This cover closes the electronics end of a servo case and takes heat out of the circuit board. Measure up from the servo's underside; nothing may stand below it.

The case is 40 x 20 with R1.3 corners and starts at 4.4. An eight-sided lip, 38 x 18 with corners cut 4.6 and rounded R2.4, reaches down 1.2 from there, with a 0.6 mm rubber cord round it. M2 threads at ±18.2, ±8.1 take 5 mm pan-head screws, heads 3.5 x 1.3, which need 3 mm of grip. The board's underside is at 3.4, and a screw head at (10.2, 6) hangs down to 1.8. A soft pad, 11 x 12 x 3, sits centrally under the board. The cover must go on either way round, and keep out dust and splashes.

Because it spreads the board's heat, the cover is aluminium: 6061-T6, milled from both sides and anodised.

It is 4.4 high. Open reliefs at the corners rise to 2.4, which leaves 2 mm under each screw head and 3 mm of thread in the case, with the heads 1.1 above the underside. The lip drops into a recess with 0.04 play a side. Round it, a rebate 0.47 wide squeezes the 0.6 cord by 22 %. The screws lie outside that ring, so they need no seals.

The floor is 1.2 thick, which clears the board's screw head by 0.6. A central nest goes down to 0.8 and keeps the pad in place. From there to the board is 2.6, so the 3 mm pad is pressed by 0.4. Everything is symmetrical, so the cover cannot go on the wrong way.

The part in FreeCAD (millimetres):

```python
"""Bottom cover."""

import math
import FreeCAD as App
import Part
from FreeCAD import Vector

LENGTH, WIDTH, CORNER_R = 40, 20, 1.3
SEAM_Z = 4.4
LIP_L = 38
LIP_W = 18
LIP_CUT = 4.6
LIP_R = 2.4
LIP_DOWN = 1.2  # how far the case's lip reaches into this cover
LIP_PLAY = 0.04  # a side
REBATE_W = 0.47
REBATE_H = 0.8
SCREW_X = 18.2
SCREW_Y = 8.1
SCREW_CLEAR = 2.3
SCREW_GRIP = 3
BOTTOM_SCREW_L = 5
RELIEF_L, RELIEF_W, RELIEF_R = 4, 4.2, 2.1
RELIEF_Z = SEAM_Z + SCREW_GRIP - BOTTOM_SCREW_L
FLOOR_Z, FLOOR_INSET = 1.2, 1.2  # inside of the bottom cover
CAVITY_R = 3.2
LEAD_IN = 0.2
CORNERS = [(i * SCREW_X, j * SCREW_Y) for i in (-1, 1) for j in (-1, 1)]
PAD_L = 11
PAD_W = 12
PAD_R = 1.5
PAD_Z = 0.8
PAD_PLAY = 0.4


def round_upright_edges(solid, radius):
    height = solid.BoundBox.ZLength
    return solid.makeFillet(radius, [e for e in solid.Edges if e.BoundBox.ZLength > height / 2])


def rounded_box(length, width, radius, z, height, x=0, y=0):
    """A box centred on x, y and standing on z, with rounded upright edges."""
    box = Part.makeBox(length, width, height, Vector(x - length / 2, y - width / 2, z))
    return round_upright_edges(box, radius)


def lip_block(z, height, grown=0, radius=None):
    """The eight-sided outline of the case's lip, grown outward or shrunk inward, as a block."""
    x, y = LIP_L / 2 + grown, LIP_W / 2 + grown
    slant = (LIP_L + LIP_W) / 2 - LIP_CUT + grown * math.sqrt(2)
    half = [(x, x - slant), (x, slant - x), (slant - y, y), (y - slant, y)]
    points = [Vector(a, b, z) for a, b in half + [(-a, -b) for a, b in half]]
    outline = Part.Face(Part.makePolygon(points + points[:1]))
    return round_upright_edges(outline.extrude(Vector(0, 0, height)), radius or LIP_R + grown)


def corner_reliefs():
    """Room for the four screw heads, open to the corners."""
    return [
        rounded_box(2 * RELIEF_L, 2 * RELIEF_W, RELIEF_R, 0, RELIEF_Z, i * LENGTH / 2, j * WIDTH / 2)
        for i in (-1, 1)
        for j in (-1, 1)
    ]


cover = rounded_box(LENGTH, WIDTH, CORNER_R, 0, SEAM_Z)
for relief in corner_reliefs():
    cover = cover.cut(relief)

# rebate for the joint ring, recess for the lip, floor, and nest for the thermal pad
cover = cover.cut(lip_block(SEAM_Z - REBATE_H, SEAM_Z, REBATE_W))
cover = cover.cut(lip_block(SEAM_Z - LIP_DOWN - LEAD_IN, SEAM_Z, LIP_PLAY))
cover = cover.cut(lip_block(FLOOR_Z, SEAM_Z, -FLOOR_INSET, CAVITY_R))
cover = cover.cut(
    rounded_box(PAD_L + 2 * PAD_PLAY, PAD_W + 2 * PAD_PLAY, PAD_R + PAD_PLAY, PAD_Z, SEAM_Z)
)

for x, y in CORNERS:
    cover = cover.cut(Part.makeCylinder(SCREW_CLEAR / 2, SEAM_Z + 2, Vector(x, y, -1)))

result = cover.removeSplitter()
Part.show(result)
```
